Each landing skid of a parachute-recovered drone is tied to the belly by a slim strut, and this is its middle length. It joins two steel end forks whose sockets are 20.1 mm in bore and 15 mm deep, with 250.75 mm between their floors. The upper fork turns on one pin, the lower is held rigidly by two. At full skid travel the piece sees about 4 kN along its axis and 70 N m of bending beside the lower fork. Drag in a drifting landing adds side loads that aren't known well. It hangs in the open, among mud and stones. 80 a year.

A round tube suits a member that is bent in directions I can't predict. I take 20 × 3 mm, sawn to 250.65 mm, so it drops into both sockets with 0.1 mm to spare and is welded there. A saw can miss by more than that, so the tolerance is +0/−0.5 mm: a jig sets the forks' distance, and a short tube only sits a little less deep.

The section has 160 mm² and a modulus of 597 mm³. The known loads give 4,000/160 + 70,000/597 = 142 MPa. That is modest, but the side loads of a drifting landing come on top. I therefore choose 42CrMo4 and have it quenched and tempered after welding, which also restores the steel beside the welds.

Both ends are closed by the forks, so the hot air needs a way out. A 3 mm hole is drilled across the tube 60 mm from its upper end, away from the more heavily bent lower one. Left open, the hole would let in water, which would gather at the lower fork and rust the bare bore. So the quenching oil is washed out, and after the heat treatment both mouths of the hole are plugged with epoxy. Paint goes on after that.

The part in build123d (millimetres):

```python
"""Stay. Its upper end lies at z = 0, and z runs down along it to the lower fork."""

from build123d import *

SKID_ROOT, SKID_STAY, SKID_KNEE = (1005, 240, 298), (1672, 27, 247), (1612, 350, 20)
STRUT_PIN = (0, 47)
STAY_PIN = (-44, 30)
STAY = (20, 3)
FORK = (30, 25, 58)
FORK_EYE = 13
FORK_SOCKET = 15
STAY_PITCH = 40
Y = Vector(0, 1, 0)
Z = Vector(0, 0, 1)


def rod(d, start, way, length):
    return Solid.make_cylinder(d / 2, length, Plane(origin=Vector(start), z_dir=Vector(way)))


def tube(section, length, *holes):
    with BuildPart() as part:
        with BuildSketch():
            Circle(section[0] / 2)
            Circle(section[0] / 2 - section[1], mode=Mode.SUBTRACT)
        extrude(amount=length)
        for hole in holes:
            add(hole, mode=Mode.SUBTRACT)
    return part.part


SKID_AXIS = (Vector(SKID_STAY) - Vector(SKID_ROOT)).normalized()
SKID_OUT = Z.cross(SKID_AXIS).normalized()
SKID_UP = SKID_AXIS.cross(SKID_OUT)


def in_skid_plane(y, z):
    """The point at y and z in the plane in which stay and strut swing."""
    x0, y0, z0 = SKID_STAY
    return Vector(x0 - (SKID_AXIS.Y * (y - y0) + SKID_AXIS.Z * (z - z0)) / SKID_AXIS.X, y, z)


FOOT_AT = in_skid_plane(*SKID_KNEE[1:])
STRUT_FOOT, STAY_FOOT = (FOOT_AT + SKID_OUT * u + SKID_UP * v for u, v in (STRUT_PIN, STAY_PIN))
STAY_LEN = (STAY_FOOT - Vector(SKID_STAY)).length


def upright(d, z, reach=60):
    """A hole along y through a sawn piece that runs along z."""
    return rod(d, (0, reach, z), -Y, 2 * reach)


STAY_START = FORK[2] - FORK_EYE - FORK_SOCKET + 0.05

result = tube(STAY, STAY_LEN - 2 * STAY_START - STAY_PITCH, upright(3, 60))  # vent for welding and hardening, then plugged with epoxy
```
